The two front corners of a robot cart's box are plain butt joints between 3 mm boards, and they take the knocks when the cart runs into furniture. Each needs a stiffener inside, ten a year in all. It stands in the right angle of the two walls, on a castor's mounting board, with 46 mm up to the underside of a lid that must close freely. A 9 mm washer lies on that mounting board, its centre 7.8 mm from the front wall and 11.8 mm from the side wall.

A butt joint in 3 mm board has only a 3 mm wide glue line. A block with 10 mm faces on both walls adds more than three times that width on each.

Pine strip suits it: it glues well, and each block is one saw cut from a bevelled length.

A full 10 x 10 mm square would lie over the washer, whose edge comes to 7.3 mm from the side wall. Bevelling the inner corner, down to 1 mm lands at the ends of both faces, clears the washer by about 1.6 mm and keeps the whole glue width.

The block is 45 mm long, so it ends 1 mm below the lid. A block left slightly long by the saw then still doesn't hold the lid up.

The model, in OpenSCAD:

```openscad
// Corner block.

$fn = 96;

BOARD_T = 3;
SKIRT_Z = 68;  // lower edge of the walls
DECK_Z = 126;  // top of the lid
WALL_TOP = DECK_Z - BOARD_T;
FLOOR_Z = SKIRT_Z;
FLOOR_TOP = FLOOR_Z + BOARD_T;
BLOCK = 10;  // width of the glued faces
BLOCK_LAND = 1;  // width of the lands beside the bevel
PLY_T = 6;  // the castor's mounting board, on which the block stands
PLY_TOP = FLOOR_TOP + PLY_T;
BLOCK_L = WALL_TOP - PLY_TOP - 1;  // the lid lies on the walls, clear of the blocks
BLOCK_SECTION = [[0, 0], [BLOCK, 0], [BLOCK, BLOCK_LAND], [BLOCK_LAND, BLOCK], [0, BLOCK]];

module block() {
    linear_extrude(height = BLOCK_L)
        polygon(BLOCK_SECTION);
}

block();
```
